A robot wears two antennas that swing to show its mood. Each is turned by a small servo, through a hub on a slanted shaft. Design the long part that people see.

Take as origin the point where the antenna leaves the hub. Down the shaft from there the hub has an 18 mm deep bore of 1.9, with a set screw 12.8 down and, at the top, a slot 2 wide on one side. The visible part must stand at 54.6° to the shaft, so that it is upright at rest. It ends in a plastic tip, glued on over 10.5 mm of bare metal; the tip adds 1.5, and the whole is 115 long from the origin.

Hands and sleeves will catch it. Pushed 40 mm aside at the tip, it must spring back straight. Two a robot, so 20,000 a year, in black.

A straight spring wire of 1.8 fits the bore, but it is too stiff: pushed 40 mm aside it needs 8.4 N and sees about 1,700 MPa at its root, where it would stay bent. So I put a coil near the root, where the bending is greatest. Six turns on a mean radius of 5 hold 188 mm of wire. The same push now takes about 1.8 N and gives about 530 MPa in the tightest bend, and the wire springs back.

A tail of 15 runs down the hub's bore, past the set screw. The wire then bends 54.6° on a radius of 2.2. That bend lies in the hub's slot, so the hub turns the whip by its shape and the set screw only has to keep it from pulling out. The coil starts 5.4 above the origin, and short arcs lead the wire out to it and back to the centreline.

A CNC wire bender makes it all in one go. It is painted black except at the ends, which stay bare for hub and glue.

CAD program (CadQuery, mm):

```python
"""Whip."""

import math
import cadquery as cq

WHIP_SPLAY, WHIP_RISE = 55, 35  # the shaft: outward from aft, and upward
WHIP_LEAN, WHIP_L, WIRE = 0.7, 115, 1.8
WHIP_TAIL = 15
COIL_R, COIL_PITCH, COIL_TURNS, COIL_START, COIL_BEND = 5, 3.3, 6, 5.4, 2.2
TIP_END = 1.5


def slope(angle):
    return math.tan(math.radians(angle))


def around(radius, angle, z):
    return cq.Vector(radius * math.cos(math.radians(angle)), radius * math.sin(math.radians(angle)), z)


def antenna_shaft(side):
    splay, rise = math.radians(WHIP_SPLAY), math.radians(WHIP_RISE)
    return cq.Vector(math.cos(rise) * math.cos(splay), side * math.cos(rise) * math.sin(splay), math.sin(rise))


WHIP_UP = cq.Vector(slope(WHIP_LEAN), 0, 1).normalized()
WHIP_ANGLE = math.degrees(antenna_shaft(1).getAngle(WHIP_UP))
WHIP_LEAD = COIL_BEND * slope(WHIP_ANGLE / 2)  # from the whip's root to each end of its first bend
COIL_LEAD_R = (COIL_R**2 - COIL_BEND**2) / (2 * COIL_R)  # the arc that takes the wire from the axis out to the coil
COIL_LEAD = 90 + math.degrees(math.atan2(COIL_LEAD_R, COIL_BEND))
COIL_END = COIL_START + COIL_TURNS * COIL_PITCH
TAIL_WAY = cq.Vector(-math.sin(math.radians(WHIP_ANGLE)), 0, math.cos(math.radians(WHIP_ANGLE)))

turn, steps = COIL_LEAD - 90, 6
coil = [around(COIL_R, turn + 360 * k / steps, COIL_START + COIL_PITCH * k / steps) for k in range(steps * COIL_TURNS + 1)]
path = [cq.Edge.makeLine(TAIL_WAY * -WHIP_TAIL, TAIL_WAY * -WHIP_LEAD)]
path.append(cq.Edge.makeTangentArc(path[-1].endPoint(), TAIL_WAY, cq.Vector(0, 0, WHIP_LEAD)))
path.append(cq.Edge.makeLine(path[-1].endPoint(), cq.Vector(0, 0, COIL_START - COIL_BEND)))
for spot in (around(COIL_BEND, 0, COIL_START), *coil, around(COIL_BEND, 2 * turn, COIL_END), cq.Vector(0, 0, COIL_END + COIL_BEND)):  # out, round the coil, and back
    path.append(cq.Edge.makeTangentArc(path[-1].endPoint(), path[-1].tangentAt(1), spot))
path.append(cq.Edge.makeLine(path[-1].endPoint(), cq.Vector(0, 0, WHIP_L - TIP_END)))

whip = (
    cq.Workplane(cq.Plane(TAIL_WAY * -WHIP_TAIL, TAIL_WAY.cross(cq.Vector(0, 1, 0)), TAIL_WAY))
    .circle(WIRE / 2)
    .sweep(cq.Wire.assembleEdges(path), transition="transformed", clean=False)
)
beyond = cq.Workplane("XY", origin=(0, 0, WHIP_L - TIP_END)).rect(4 * WIRE, 4 * WIRE).extrude(2 * WIRE)
whip = whip.cut(beyond, clean=False)  # cut square

result = whip
```
